One pin joins the grip cylinder's rod, the left shell's levers and the link to the right shell. Count z forward from the rear link bar's outer face:

- link bars, bored 35: 0 to 15 and 117 to 132
- levers, with 35.05 mm bushes: 16 to 46 and 86 to 116
- rod eye, bushed: 47 to 85

At 300 bar the rod pushes with 132.5 kN. Each bar pulls back with 37 kN, about 14° off the rod's line, and the levers take the rest.

A flat plate, 6 mm thick, lies on the rear bar's outer face and must stop the pin from sliding and from turning in the bars. Its straight edge can reach to 11 mm from the pin's axis.

The pin goes in from the rear while the left shell is still outside the body. Inside the body, the link bars are then slipped over the pin's two ends. A hose passes at z 139, and the body's wall is 29 mm behind the rear bar. Greased, gritty work; 250 a year.

Bending decides the material. With the rod's load spread over its eye and the others at mid-width, the moment in the middle is about 2.55 kNm. On a 34.92 mm pin that is 2.55 million / 4,180 = 610 MPa. Tempered 42CrMo4 stands this with a modest margin, which a test must confirm. The shank is induction-hardened and ground for the bushes.

The pin has no head, because one slot does the locking. It is 7 mm deep and 6.5 wide, just behind the rear bar. The plate's straight edge lies 0.5 mm off the slot's flat floor, so the pin can slide no more than 0.5 mm and turn no more than about 2° either way. The slot is outside the last loaded section, so it does not weaken the pin where it bends.

The rear end stands 12 mm out, which leaves 5.5 mm of metal behind the slot. The rear bar, 15 mm thick, still slips over this end with 2 mm to spare at the wall. The front end stands 3 mm out, so its 2 mm chamfer is clear of the bar's bore and 4 mm short of the hose.

The model, in build123d:

```python
"""Drive pin. Joins rod, left levers and link. z = 0 is the rear bar's outer face; the locking plate lies in the slot on +x."""

from build123d import *

PIN_D = 35
PIN_PLAY = 0.08
SIDE_PLAY = 1  # between eyes that share a pin
BLADE_T = 15
LEVER_T, LEVER_Y = 30, 35
LINK_T = BLADE_T  # the bars are cut from the blades' wear plate
LINK_IN = LEVER_Y + LEVER_T / 2 + SIDE_PLAY
LINK_OUT = LINK_IN + LINK_T
SHORT_L = 2 * LINK_OUT + 3
KEEPER_T = 6
KEEPER_PLAY = 0.5
KEEPER_SLOT_X = PIN_D / 2 - 7
DRIVE_PIN_TAIL = 12
CENTRE_D = 5

r, tail = (PIN_D - PIN_PLAY) / 2, -DRIVE_PIN_TAIL
with BuildPart() as part:
    with BuildSketch(Plane.XZ):
        Polygon((0, tail + CENTRE_D / 2), (CENTRE_D / 2, tail), (r - 1, tail), (r, tail + 1), (r, SHORT_L - 2), (r - 2, SHORT_L), (CENTRE_D / 2, SHORT_L), (0, SHORT_L - CENTRE_D / 2), align=None)
    revolve(axis=Axis.Z)
    with Locations((KEEPER_SLOT_X, 0)):
        Box(PIN_D, PIN_D, KEEPER_T + KEEPER_PLAY, align=(Align.MIN, Align.CENTER, Align.MAX), mode=Mode.SUBTRACT)

result = part.part
```
